- Holds a grinder's removable head to its gear case.
- Datum: the head's shoulder; lengths run rearward on the auger's axis.
- Head: 45 mm neck before the shoulder, then a 37 mm spigot to 15.5, with two opposite lugs 8 mm wide, 22.2 mm in radius, starting at 3.9. It enters tilted 40° and is turned upright.
- Cowl: 53.8 mm opening; bosses end at 8, for 4.2 mm screws on 60 × 44.
- Gear case: face at 16.5; 13 mm rings on the same centres stand 1.86 mm forward of it, with 9.1 mm recesses in them.
- A lock plate, 3.04 mm thick, lies at 11.25 and slides 5 mm down; it has four slots 9.4 mm wide on those centres, and a pawl that keeps the lower lug from turning back to 40°.
- Its spring, 7 mm across and 20 long, stands below it, top end 37.5 under the axis.
- 12 N m either way; 50 N downward, 48 mm ahead of the shoulder.
- Juice may run in. 100,000 yearly.

Torque and the user's push both pass through here, so the socket is moulded in polyamide with 30 % glass. A lip 3.6 mm thick sits between the head's shoulder and its lugs with 0.3 mm of play in all. Two gaps in it admit the lugs at 40°.

Behind the lip the lugs swing between solid stops. When grinding at 12 N m, each of the two stops that bear takes 293 N on about 24 mm², or 12 MPa. In reverse the lock plate's pawl holds the lower lug instead, with about 600 N. The spigot has 0.2 mm of room all round, and the mouths are bevelled to lead it in.

A 3 mm flange rests on the cowl's bosses. Four 9 mm posts rise from it: they guide the lock plate's slots, enter the gear case's recesses and pass the screws. Each post thus carries torque straight to the case, about 81 N at 12 N m when grinding. In reverse the plate pushes mainly on the two lower posts, with about 290 N each, or 6 MPa in shear.

The spring lies in an open pocket 7.5 mm wide, which the case closes. A 3 mm slot drains it.

The part in CadQuery (millimetres):

```python
"""Socket. z runs rearward on the auger's axis, with the head's shoulder at z = 11; y points up."""

import cadquery as cq

BUTTON_TRAVEL = 5
NECK_D = 45
SHOULDER = 11
SPIGOT_D = 37
LUG_FRONT = 14.9
LUG_W = 8
BAYONET = 40
SOCKET_FRONT, SOCKET_D, SOCKET_BACK, FLANGE_T = 2.5, 52.6, 22, 3
POSTS, POST_D, STOP_W = (60, 44), 9, 4.5
SLIDE_T = 3.04
SLIDE_AT = 22.25
SLIDE_FOOT = -31.5
SPRING_D = 7
SPRING_L = 20
SPRING_TOP = SLIDE_FOOT - BUTTON_TRAVEL - 1
CASE_FRONT = 27.5
CLEAR = 4.5
SLIDE_MID = SLIDE_AT + SLIDE_T / 2


def peg(d0, d1, z0, z1):
    """A round boss or hole from z0 to z1."""
    return cq.Solid.makeCone(d0 / 2, d1 / 2, z1 - z0, cq.Vector(0, 0, z0))


def turned(*points):
    """The solid that (radius, z) points sweep about z."""
    return cq.Workplane("XZ").polyline(points).close().revolve(360, (0, 0, 0), (0, 1, 0))


lip_front, lip_back, room, flange = SHOULDER + 0.1, LUG_FRONT - 0.2, NECK_D / 2 + 0.5, SOCKET_BACK - FLANGE_T
neck, spigot, pocket, floor = NECK_D / 2 + 0.2, SPIGOT_D / 2 + 0.2, SPRING_D + 0.5, SLIDE_MID - SPRING_D / 2 - 0.2


def bars(width, x, turn, z0, z1):
    """Two upright bars, half a turn apart, that reach out past the room's wall."""
    return (
        cq.Workplane("XY", origin=(0, 0, z0))
        .pushPoints([(x, room), (-x, -room)])
        .rect(width, room)
        .extrude(z1 - z0)
        .rotate((0, 0, 0), (0, 0, 1), turn)
    )


socket = cq.Workplane(obj=peg(SOCKET_D, SOCKET_D + 0.6, SOCKET_FRONT, flange)).faces("<Z").edges().fillet(1)

plate = (
    cq.Workplane("XY", origin=(0, 0, flange))
    .rect(POSTS[0] + 13, POSTS[1] + 13)
    .extrude(FLANGE_T)
    .edges("|Z")
    .fillet(6.5)
)
tongue_l = -SPRING_TOP + 2
tongue = cq.Workplane("XY", origin=(0, -tongue_l / 2, flange)).rect(pocket + 4, tongue_l).extrude(FLANGE_T)
socket = socket.union(plate).union(tongue)

# the lock spring's pocket, which the gear case closes
pad = cq.Sketch().rect(pocket + 5, SPRING_L + 2.4).vertices().fillet(1)
pad_plane = cq.Plane(origin=(0, SPRING_TOP - SPRING_L / 2 - 1.2, flange))
socket = socket.union(cq.Workplane(pad_plane).placeSketch(pad).extrude(CASE_FRONT - 0.4 - flange, taper=0.6))
socket = socket.union(cq.Workplane(pad_plane).placeSketch(pad).extrude(-1.5))
spring_room = (
    cq.Workplane("XY", origin=(0, SPRING_TOP - SPRING_L, floor))
    .polyline([
        (-1.5, -3), (1.5, -3), (1.5, 0),  # a slot drains it
        (pocket / 2, 0), (pocket / 2, SPRING_L + 0.5),
        (-pocket / 2, SPRING_L + 0.5), (-pocket / 2, 0), (-1.5, 0),
    ])
    .close()
    .extrude(CASE_FRONT - floor, taper=-0.55)
)
socket = socket.cut(spring_room)

posts = cq.Workplane("XY").rarray(*POSTS, 2, 2)
socket = socket.union(posts.eachpoint(lambda loc: peg(POST_D, POST_D - 0.12, SOCKET_BACK, CASE_FRONT).moved(loc)))
socket = socket.cut(posts.eachpoint(lambda loc: peg(CLEAR, CLEAR + 0.2, flange, CASE_FRONT).moved(loc)))

socket = socket.cut(
    turned((0, SOCKET_FRONT), (neck + 0.8, SOCKET_FRONT), (neck + 0.15, SOCKET_FRONT + 0.8), (neck, lip_front),
           (spigot + 0.7, lip_front), (spigot + 0.05, lip_front + 0.7), (spigot, lip_back),
           (spigot + 0.1, SOCKET_BACK), (0, SOCKET_BACK))
)

# the lugs swing between solid stops
swing = cq.Workplane("XY", origin=(0, 0, lip_back)).circle(room).extrude(SOCKET_BACK - lip_back)
for turn, side in ((0, 1), (BAYONET, -1)):
    swing = swing.cut(bars(STOP_W, side * (LUG_W + STOP_W) / 2, turn, lip_back, SOCKET_BACK))
socket = socket.cut(swing)

# gaps in the lip, flush with the far stops
gaps = (
    cq.Workplane("XY", origin=(0, 0, lip_front))
    .circle(neck)
    .extrude(lip_back - lip_front)
    .intersect(bars(LUG_W + 1, 0.5, BAYONET, lip_front, lip_back))
)
socket = socket.cut(gaps)

result = socket
```
